A truck's emergency isolator is worked by striking a mushroom knob on top of the cowl. The switch itself hangs below and needs a support from the steel deck, so that the plastic cowl carries nothing.

Take as datum the midpoint between two M6 threaded holes in the deck's top, 36 mm apart across the truck. The deck has an opening that begins 25 mm ahead of them. The middle of the switch's top face is 81 mm ahead and 47 mm up, and that face leans 10° to the front. The switch is 76 mm long, 64 mm wide and 80 mm deep. It has two M5 threads in its top, 56 mm apart fore and aft, and a 16 mm stem between them. The cowl's underside is 12 mm above the switch's top face, and the knob's top 45 mm. The knob is 50 mm across.

Allow a blow of 500 N down on the knob. 120 a year.

The switch has to hang over the opening while its support can stand only behind it. One strip of S235, 60 × 5 mm, laser-cut and bent twice, makes the whole path: a foot on the deck, an upright leg, and a top plate that leans 10° with the switch.

The switch is screwed up against the underside of the top plate. The plate lies in the 12 mm under the cowl and leaves 7 mm free, so a blow on the knob goes into steel and the cowl isn't touched.

The worst section is the foot where it first touches the deck, 76 mm behind a blow on the middle of the knob and 99 mm behind one on its front rim: 500 × 99 = 49.5 Nm. Over 60 × 5²/6 = 250 mm³ that is 198 MPa, under the 235 MPa yield.

The rim sets the thickness. A 4 mm sheet, whose foot would touch the deck 2 mm further forward, would just bear a blow on the middle, at 231 MPa. On the rim the same blow would give 500 × 97 = 48.5 Nm over 160 mm³, or 303 MPa, and the bracket would stay bent.

A 20 mm hole clears the stem, with 5.5 mm holes for the switch and 6.6 mm holes in the foot. Inner bend radii equal the thickness.

The part in CadQuery (millimetres):

```python
"""Isolator bracket, in the truck's coordinates: x runs to the rear and z up; the datum between the deck's two threaded holes is at (310, 186, 855)."""

from math import radians, tan
import cadquery as cq

SIDES = (-1, 1)
CLEAR = {3: 3.4, 4: 4.5, 5: 5.5, 6: 6.6, 8: 9, 10: 11, 12: 13.5}  # ISO 273

ISOLATOR_Y = 186
ISOLATOR_TILT = 10
ISOLATOR_SEAT = cq.Location((226, ISOLATOR_Y, 918), (0, 1, 0), -ISOLATOR_TILT)
ISOLATOR_TOP = -16
ISOLATOR_T = 5  # a blow on the knob's front rim would leave 4 bent
ISOLATOR_FOOT_X = 287
ISOLATOR_SCREWS = [(s * 28, 0) for s in SIDES]
TOP_Z = 845
TOP_T = 10
ISOLATOR_FOOT_SCREWS = [(ISOLATOR_FOOT_X + 23, ISOLATOR_Y + s * 18) for s in SIDES]


def front(z):
    """The x and z of the front edge at this height below the seat."""
    x, _, z = (ISOLATOR_SEAT * cq.Location((-38, 0, z))).toTuple()[0]
    return x, z


def knee(start, x):
    """Where the sloping line from start reaches x."""
    return x, start[1] + (x - start[0]) * tan(radians(ISOLATOR_TILT))


foot_z = TOP_Z + TOP_T
foot_end = ISOLATOR_FOOT_X + 36
lower_front = front(ISOLATOR_TOP)
upper_front = front(ISOLATOR_TOP + ISOLATOR_T)
lower_knee = knee(lower_front, ISOLATOR_FOOT_X)
upper_knee = knee(upper_front, ISOLATOR_FOOT_X + ISOLATOR_T)
lower_heel = (ISOLATOR_FOOT_X, foot_z)
upper_heel = (ISOLATOR_FOOT_X + ISOLATOR_T, foot_z + ISOLATOR_T)

part = (
    cq.Workplane("XZ", origin=(0, ISOLATOR_Y, 0))
    .polyline([
        lower_front,
        lower_knee,
        lower_heel,
        (foot_end, foot_z),
        (foot_end, foot_z + ISOLATOR_T),
        upper_heel,
        upper_knee,
        upper_front,
    ])
    .close()
    .extrude(30, both=True)
)

# the bends
for (x, z), r in (
    (lower_knee, ISOLATOR_T),
    (upper_knee, 2 * ISOLATOR_T),
    (upper_heel, ISOLATOR_T),
    (lower_heel, 2 * ISOLATOR_T),
):
    part = part.edges("|Y").edges(cq.selectors.NearestToPointSelector((x, ISOLATOR_Y, z))).fillet(r)

# the isolator's hole and its screws
seat = cq.Workplane(cq.Plane(ISOLATOR_SEAT))
part = part.cut(seat.circle(20 / 2).extrude(ISOLATOR_TOP))
part = part.cut(
    seat.workplane(offset=ISOLATOR_TOP)
    .pushPoints(ISOLATOR_SCREWS)
    .circle(CLEAR[5] / 2)
    .extrude(ISOLATOR_T)
)

# the foot's screws
part = part.cut(
    cq.Workplane("XY", origin=(0, 0, foot_z))
    .pushPoints(ISOLATOR_FOOT_SCREWS)
    .circle(CLEAR[6] / 2)
    .extrude(ISOLATOR_T)
)

result = part
```
